Please design the carrier for a belt-drive motor inside a robot's elbow. Datum is the motor axis.

- Motor: 60 mm square flange, 50 mm pilot 2.5 mm long, four M5 screws on a 70 mm circle at 45°, put in from the motor's side.
- Housing: two posts, with M5 screws 31.5 mm left and right of the axis, coming from the side away from the motor. Guide faces beside the posts are 73.4 mm apart.
- Tension: an M4 screw from straight above draws the motor up.

The motor travels 1.5 mm up and 3.5 mm down. The ceiling is 35 mm above the axis and a cable tube 37.5 mm below. More than 12 mm above the axis, earth lugs reach in to 33 mm from the centre. The motor weighs 1.4 kg and the belt pulls 31 N, three times that at peak. 300 a year.

The lugs and the guides pull the outline two ways, so the plate is a 62 mm square with two ears. The ears are only 16 mm high and 73 mm across, so they slide in the guides with 0.2 mm a side and pass below the lugs. The square clears the ceiling by 2.5 mm at the top of its travel and the tube by 3 mm at the bottom.

It is 8 mm S235, laser-cut. The 50 mm pilot bore and the threads are then cut on the mill. The M5 threads get 8 mm of steel and need no nuts, which nobody could reach.

The M4 tension thread enters the top edge 3 mm from the post side. The screw then fills 1 to 5 mm of the thickness, and the motor's pilot starts at 5.5. On the plate's middle line its tip would run into the pilot. Even at 3.5 mm nothing would be left between them: at the top of the travel the tip stands 1.5 mm inside the bore, and rolled plate may be 0.3 mm thin, so the screw could rub on the pilot. At 3 mm there is 0.5 mm between them, and still 0.2 mm on the thinnest plate. The housing's designer is asked to move the hole for the screw 0.5 mm toward the posts, to 3 mm from their faces, so that it stays in line with the thread.

The model, in OpenSCAD:

```openscad
// Roll motor plate. The motor's axis is Z and up is -Y; the front, against the posts, lies on z = 0, and the motor on the other face.

$fn = 96;
eps = 0.01;

LEAD = 0.6;  // lead-in of seats and spigots

MOTOR_PILOT = 50;
MOTOR_PCD = 70;
MOTOR_SCREW = 5;

ROLL_PLATE_T = 8;
ROLL_PLATE_W = 73;
ROLL_PLATE_H = 62;
ROLL_POSTS = [-31.5, 31.5];
ROLL_POST_H = 16;
POST_SCREW = 5;
JACK_SCREW = 4;
JACK_IN = 3;  // of the tension screw, from the plate's front; its tip passes the motor's pilot with 0.5 to spare

module rounded_rectangle(width, height, radius) {
    offset(r = radius)
        square([width - 2 * radius, height - 2 * radius], center = true);
}

// A hole through the plate, along Z.
module through_hole(d) {
    translate([0, 0, -eps])
        cylinder(d = d, h = ROLL_PLATE_T + 2 * eps);
}

// The bore through the plate, with its lead-in at the motor's face.
module pilot_seat(d, lead = LEAD) {
    rotate_extrude($fn = 240)
        polygon([
            [0, -eps],
            [d / 2, -eps],
            [d / 2, ROLL_PLATE_T - lead],
            [d / 2 + lead + eps, ROLL_PLATE_T + eps],
            [0, ROLL_PLATE_T + eps]
        ]);
}

difference() {
    linear_extrude(ROLL_PLATE_T) {
        rounded_rectangle(ROLL_PLATE_H, ROLL_PLATE_H, 8);
        rounded_rectangle(ROLL_PLATE_W, ROLL_POST_H, 2);  // ears for the posts; they pass under the earth studs
    }

    pilot_seat(MOTOR_PILOT);

    // motor
    for (angle = [45 : 90 : 315])
        rotate([0, 0, angle])
            translate([MOTOR_PCD / 2, 0, 0])
                through_hole(MOTOR_SCREW);

    // posts
    for (x = ROLL_POSTS)
        translate([x, 0, 0])
            through_hole(POST_SCREW);

    // jack, from the lower edge into the pilot
    translate([0, -ROLL_PLATE_H / 2 - eps, JACK_IN])
        rotate([-90, 0, 0])
            cylinder(d = JACK_SCREW, h = (ROLL_PLATE_H - MOTOR_PILOT) / 2 + 1);
}
```
